Link between a surgical stand's elbow and its swivel housing; 80 a year, wiped with disinfectant.

Datum: elbow axis (vertical), at the swivel axis's height; x forward.

- Elbow: a hub flange 58 mm across, top at z = 31, takes eight M4 screws from above on a 45 mm circle. Its 95 mm bearing ends at z = 26. A fixed 8 mm stop, 41.5 mm ahead of the axis with the arm straight, rises to z = 33.8 and ends the swing at ±90°.
- The lower arm's drum, 62 mm in radius, reaches z = 15.5. Its full height begins 64 mm behind the axis.
- End face at x = 166: four M6 at y ±45, z ±33; two 5 mm dowels at y ±45, z 0.
- Top cap: two M4 at y ±37, z = 54.
- Two 3 mm leads enter through the hub and leave the end face at z 0 and z -33; they must stay accessible.
- Loads: 200 N m bending, 120 N m twist, 60 N m about the elbow.

Hub seat, stop slot and end face must be true to each other, so the link is milled from one block of 6061-T6. A casting would still need these faces cut.

The elbow end is a drum of 62 mm radius, which swings 2 mm clear of the lower arm. Its underside is cut to z = 16.5, 1 mm above the other drum. A 58 mm pilot centres the hub, and 6 mm of web lies under the screw heads. The stop runs in an arc slot 9 mm wide that reaches z = 34.3, just over its top.

Forward of the joint, a pocket from below takes out weight and gives room for the leads. It leaves a 7 mm roof, 4.5 mm over the leads' way, side walls of 11.4 mm at their thinnest, and 23 mm at the end for 17 mm of M6 thread. A 2 mm recess round it takes a screwed lid. Drilled ways carry the leads over the hub and out through the end.

The part in build123d (millimetres):

```python
"""Forearm."""

import math
from build123d import *

X = Vector(1, 0, 0)
Z = Vector(0, 0, 1)
CUT, LEAD_IN = Mode.SUBTRACT, 0.8
PITCH = {2.5: 0.45, 3: 0.5, 4: 0.7, 5: 0.8, 6: 1, 8: 1.25, 12: 1.75}  # ISO coarse threads
CLEAR = {2.5: 2.9, 3: 3.4, 4: 4.5, 5: 5.5, 6: 6.6, 8: 9}


def polar(radius, angle, z=0):
    return Vector(radius * math.cos(math.radians(angle)), radius * math.sin(math.radians(angle)), z)


def around(radius, count, z=0, start=0):
    return [polar(radius, start + k * 360 / count, z) for k in range(count)]


ARM_TOP, ARM_BOTTOM, ARM_SPLIT, ARM_EDGE_R = 54, -42, 16, 6
ELBOW_R = 62
ELBOW_STEP = 64
ELBOW_Z = 26
FOREARM_END = 166
FOREARM_LID, FOREARM_LID_SCREWS, LID_T = (68, 159, 46), [(x, y) for x in (76, 151) for y in (-38, 38)], 2
ELBOW_CAP_SCREW = 37
SWIVEL_SCREWS = [(y, z) for y in (-45, 45) for z in (-33, 33)]
SWIVEL_DOWELS = [(-45, 0), (45, 0)]
BEARING_D = 95
INNER_PCD = 45
OUTER_PCD = 83
RING_SCREWS = 8
HUB_D = 58
HUB_T = 5
WEB_Z = 11
RING_SINK, STOP_D, STOP_L = 4.4, 8, 10  # the stop sleeve fills one counterbore of the outer ring, which takes its shear
LEAD_WAY = (0, -33)
RANGES = {"shoulder": (-90, 90), "elbow": (-90, 90), "swivel": (-60, 60), "tilt": (10, 80)}


def outline(points, plane=Plane.XY):
    """A closed sketch through (x, y) or (x, y, corner radius)."""
    with BuildSketch() as sketch:
        with BuildLine():
            Polyline(*(p[:2] for p in points), close=True)
        make_face()
        for p in points:
            if len(p) > 2:
                fillet(sketch.vertices().sort_by_distance((*p[:2], 0))[0], p[2])
    return plane * sketch.sketch


def rounded(x0, x1, y0, y1, r=0):
    return [(*p, r) if r else p for p in ((x0, y0), (x1, y0), (x1, y1), (x0, y1))]


def plan(points, z0, z1, mode=Mode.ADD):
    """An outline in x, y, extruded from z0 to z1."""
    extrude(outline(points, Plane.XY.offset(z0)), z1 - z0, Z, mode=mode)


def boss(points, way, d, length, mode=Mode.ADD):
    with Locations(*(Plane(Vector(p), z_dir=way) for p in points)):
        Cylinder(d / 2, length, align=(Align.CENTER, Align.CENTER, Align.MIN), mode=mode)


def drilled(points, way, d, depth):
    boss(points, way, d, depth, CUT)


def tapped(points, way, size, depth):
    """Blind threads; the core hole goes three pitches deeper."""
    drilled(points, way, size, depth)
    drilled(points, way, size - PITCH[size], depth + 3 * PITCH[size])


def bored(point, way, d, depth):
    """A bore with its lead-in chamfer."""
    drilled([point], way, d, depth)
    with Locations(Plane(Vector(point), z_dir=way)):
        Cone(d / 2 + LEAD_IN, d / 2, LEAD_IN, align=(Align.CENTER, Align.CENTER, Align.MIN), mode=CUT)


def at_x(x, points):
    return [Vector(x, y, z) for y, z in points]


def at_z(z, points):
    return [Vector(Vector(p).X, Vector(p).Y, z) for p in points]


def on(plane, points):
    return [plane.from_local_coords(Vector(p)) for p in points]


def hub_seat(joint, name, web=WEB_Z):
    """The moving side of a joint: pilot for the hub, screw holes, cable way, and the arc slot that ends the range."""
    bored(joint.offset(1).origin, joint.z_dir, HUB_D, HUB_T - 1)
    drilled([joint.origin], joint.z_dir, 16, web)
    drilled(on(joint, around(INNER_PCD / 2, RING_SCREWS)), joint.z_dir, CLEAR[4], web)
    half = (RANGES[name][1] - RANGES[name][0]) / 2 - 0.6
    with BuildSketch(joint) as slot:
        with BuildLine(mode=Mode.PRIVATE):
            arc = CenterArc((0, 0), OUTER_PCD / 2, -half, 2 * half)
        SlotArc(arc, STOP_D + 1)
    extrude(slot.sketch, STOP_L - RING_SINK + 2.7, joint.z_dir, mode=CUT)


def lid_outline(size, play, end_r):
    x0, x1, half = size[0] + play, size[1] - play, size[2] - play
    return [(x0, -half, 12 - play), (x1, -half, end_r - play), (x1, half, end_r - play), (x0, half, 12 - play)]


with BuildPart() as arm:
    with BuildSketch(Plane.XY.offset(ARM_BOTTOM)):
        Circle(ELBOW_R)
        add(outline([(0, -ELBOW_R), (70, -ELBOW_R, 200), (140, -52, 200), (FOREARM_END + 20, -52), (FOREARM_END + 20, 52), (140, 52, 200), (70, ELBOW_R, 200), (0, ELBOW_R)]))
    extrude(amount=ARM_TOP - ARM_BOTTOM)
    fillet(arm.edges().group_by(Axis.Z)[-1], ARM_EDGE_R)
    plan(rounded(FOREARM_END, 250, -70, 70), ARM_BOTTOM, ARM_TOP, CUT)
    plan(rounded(-70, ELBOW_STEP, -70, 70), ARM_BOTTOM, ARM_SPLIT + 0.5, CUT)
    drilled([(0, 0, ELBOW_Z + 1)], -Z, BEARING_D + 2, 12)  # labyrinth gap round the bearing
    drilled([(0, 0, ELBOW_Z + WEB_Z)], Z, 56, 20)
    plan(rounded(0, 52, -8, 8, 7.5), ELBOW_Z + WEB_Z, ARM_TOP, CUT)
    plan(rounded(84, FOREARM_END - 23, -42, 42, 14), ARM_BOTTOM, ARM_TOP - 7, CUT)
    plan(lid_outline(FOREARM_LID, 0, 12), ARM_BOTTOM, ARM_BOTTOM + LID_T, CUT)
    drilled([(FOREARM_END, 0, 43.5)], -X, 12, FOREARM_END - 47)  # cable ways
    drilled([(FOREARM_END, 0, 0)], -X, 16, 30)
    drilled(at_x(FOREARM_END, [LEAD_WAY]), -X, 8, 30)
    hub_seat(Plane.XY.offset(ELBOW_Z), "elbow")
    tapped(at_z(ARM_BOTTOM + LID_T, FOREARM_LID_SCREWS), Z, 3, 8)
    tapped(around(ELBOW_CAP_SCREW, 2, ARM_TOP, 90), -Z, 4, 10)
    tapped(at_x(FOREARM_END, SWIVEL_SCREWS), -X, 6, 17)
    drilled(at_x(FOREARM_END, SWIVEL_DOWELS), -X, 5, 9)

result = arm.part
```
